The tail motor of this aircraft tilts from side to side in flight. This part carries the motor and is held in the fork of the tilting pivot.

From the motor's axis, the fork's mouth is 13 mm away and its floor 27.5 mm. The slot is 3.5 mm high, between solid jaws that do not flex, and the jaws are 12 mm wide. A vertical M3 bolt crosses it 19.5 mm from the axis. The motor's foot is 25 mm across, with four M2 holes on a 19 mm circle, at 45° to the fork. The motor's shaft ends level with the foot's underside, with a 5 mm clip just above.

Loads are 7 N of thrust, 0.107 N m of motor torque and up to 0.52 N m of gyroscopic bending in the fork. Ten a year, for dry weather.

Solid jaws cannot close on a loose part, and sheet thickness varies. So I laser-cut the outline from 4 mm plywood and then mill the last 15 mm to 3.5 mm. Whatever the sheet measures, the tongue fits the slot.

The tongue butts on the fork's floor, where it is 14 mm wide. With the bolt, that keeps it from swinging under the motor's torque. It widens steadily to a 27 mm round head, 1 mm more than the foot all round.

The weakest section is at the 3.4 mm bolt hole, with 14.6 mm of wood left. If the whole moment reached it, the stress would be (7 × 19.5 + 520) / (14.6 × 3.5²/6) = 22 MPa. The jaws take part of that before it gets there, but the tongue needs a proof load.

A 7 mm hole under the shaft clears its end and clip.

The part in CadQuery (millimetres):

```python
"""Tail motor plate."""

from math import atan2, cos, degrees, hypot, radians, sin, sqrt
import cadquery as cq

M3_CLEAR, M2_CLEAR = 3.4, 2.4
TAIL_TIP = 329
TAIL_MOTOR_R = 376.5
MOUNT_PLY = 4
MOUNT_D = 27
MOUNT_HOLE_D = 7
FOOT_PCD = 19
GRIP_R = TAIL_TIP + 1.5
GRIP_L = 33
FORK_Z = 18.5
FORK_W = 3.5
FORK_BOLT_Z = 26.5
TONGUE_W, TONGUE_L = 14, GRIP_L - FORK_Z + 0.5


def polar(angle, along, across=0):
    a = radians(angle)
    return (along * cos(a) - across * sin(a), along * sin(a) + across * cos(a))


FOOT_SCREWS = [polar(45 + 90 * k, FOOT_PCD / 2) for k in range(4)]


def motor_plate(root, root_w, screws):
    """The motor stands on the origin; the plate narrows to root_w at x = root."""
    reach = hypot(root, root_w / 2)
    touch = degrees(atan2(root_w / 2, root) - atan2(sqrt(reach ** 2 - (MOUNT_D / 2) ** 2), MOUNT_D / 2))
    return (
        cq.Workplane("XY")
        .moveTo(*polar(touch, MOUNT_D / 2))
        .lineTo(root, root_w / 2)
        .lineTo(root, -root_w / 2)
        .lineTo(*polar(-touch, MOUNT_D / 2))
        .threePointArc((MOUNT_D / 2, 0), polar(touch, MOUNT_D / 2))
        .close()
        .extrude(MOUNT_PLY)
        .faces(">Z")
        .workplane(origin=(0, 0, 0))
        .pushPoints([(0, 0)])
        .hole(MOUNT_HOLE_D)  # room for the shaft's clip
        .pushPoints(FOOT_SCREWS)
        .hole(M2_CLEAR)
        .pushPoints([(x, 0) for x in screws])
        .hole(M3_CLEAR)
    )


TONGUE_END = GRIP_R + FORK_Z - TAIL_MOTOR_R  # butts on the fork's floor

plate = motor_plate(TONGUE_END, TONGUE_W, [GRIP_R + FORK_BOLT_Z - TAIL_MOTOR_R]).cut(
    cq.Workplane("XY", origin=(TONGUE_END, 0, FORK_W))
    .box(TONGUE_L, MOUNT_D, MOUNT_PLY, centered=(False, True, False))  # whatever the sheet's thickness, it fits the fork
)

result = plate
```
